- Bears one of two idler gears that share the torque in a robot's wrist. 800 a year.
- The gear's centre must be adjustable by a few tenths of a millimetre at assembly, to take out play, and then stay put.
- Datum: the floor of the pin's blind bore in the iron fork; heights run outward.
- Fork: 28 mm bore, from 0 to 27.
- Roller bearing in the gear: 30 mm bore, from 27 to 61.
- Aluminium cover: inner face at 63, with a blind bore up to 73.3. The bore's diameter can be chosen to suit the pin. It goes on last.
- Gear and bearing are already in place when the pin comes in from the cover's side.
- Load: up to 32 kN across the pin at mid-bearing, in both directions.
- Runs in oil; must come out again for repair.

The pin is held at both ends, so 32 kN between supports 54.5 mm apart bends it by at most 430 Nm: 162 MPa in the 30 mm seat. 42CrMo4 bears that with a good reserve for reversing loads.

To move the gear, the bearing seat is ground 0.2 mm off the axis of the two ends. Turning the pin shifts the gear's centre until the play is gone, and retaining compound then fixes it. All fits are 0.01 to 0.02 mm loose, so the pin turns by hand and the compound has a gap to fill. But the fork's bore is blind, and under a solid pin trapped air would lift it and blow the compound out. So a 4 mm hole runs along its axis, 55 mm from its foot into the puller's hole, which is open until the cover goes on.

Diameters grow outward, 28, 30 and 36 mm, so the pin slides through the bearing into the fork. The 36 mm head spreads some 18 kN over the soft cover: 18,000 / (36 × 10) = 50 MPa. Its shoulder stands 0.3 mm off the bearing. An M10 thread in the head takes a puller, provided that the compound is a medium-strength grade of about 10 MPa. Its bond in the fork then gives way at π × 28 × 27 × 10 = 24 kN; a strong grade of 25 MPa would hold 59 kN, and an M10 screw of class 8.8 yields at 37 kN. The medium grade is ample to keep the pin from turning, as the load twists it by only 32 kN × 0.2 mm = 6.4 Nm. The pin is turned, then ground in two settings.

The part in CadQuery (millimetres):

```python
"""Idler pin, with z outward. The floor of the fork's bore is at z = 95, so heights here are 95 more than in the brief."""

import cadquery as cq

PITCH = 1.5  # ISO 261
POINT = 0.3  # length of a drill's point, in diameters

PUSH = 0.02
IDLER_BEARING_BORE = 30
IDLER_5_Z0, IDLER_5_Z1 = 122, 156
IDLER_FLOOR_Y, IDLER_SHANK, IDLER_HEAD, IDLER_HEAD_Y, IDLER_THROW = 95, 28, 36, 168, 0.2
IDLER_SHOULDER, RELIEF = IDLER_5_Z1 + 0.3, 2
IDLER_SEAT, IDLER_SEAT_SPAN = IDLER_BEARING_BORE - PUSH / 2, (IDLER_5_Z0 + 0.5, IDLER_SHOULDER - RELIEF)
EDGE = 0.5
PULLER, PULLER_DEPTH = 10, 15
VENT, VENT_DEPTH = 4, 55

shank = (
    cq.Workplane("XY", origin=(0, 0, IDLER_FLOOR_Y))
    .circle((IDLER_SHANK - PUSH) / 2)
    .extrude(IDLER_SHOULDER - IDLER_FLOOR_Y)
    .faces("<Z")
    .edges()
    .chamfer(EDGE)
)
head = (
    cq.Workplane("XY", origin=(0, 0, IDLER_SHOULDER))
    .circle((IDLER_HEAD - PUSH) / 2)
    .extrude(IDLER_HEAD_Y - IDLER_SHOULDER)
    .faces("<Z or >Z")
    .edges()
    .chamfer(EDGE)
)
seat = (
    cq.Workplane("XY", origin=(IDLER_THROW, 0, IDLER_SEAT_SPAN[0]))
    .circle(IDLER_SEAT / 2)
    .extrude(IDLER_SEAT_SPAN[1] - IDLER_SEAT_SPAN[0])
)

tap_drill = PULLER - PITCH
drilled = PULLER_DEPTH + 2.5 * PITCH
puller = (
    cq.Workplane("XZ", origin=(0, 0, IDLER_HEAD_Y))
    .polyline([
        (0, -drilled - POINT * tap_drill),
        (tap_drill / 2, -drilled),
        (tap_drill / 2, -PULLER_DEPTH),
        (PULLER / 2, -PULLER_DEPTH),
        (PULLER / 2, 0.5),
        (0, 0.5),
    ])
    .close()
    .revolve(360, (0, 0), (0, 1))
)
# lets the air out of the fork's blind bore, through the puller's hole
vent = cq.Workplane("XY", origin=(0, 0, IDLER_FLOOR_Y)).circle(VENT / 2).extrude(VENT_DEPTH)

result = shank.union(head).union(seat).cut(puller).cut(vent)
```
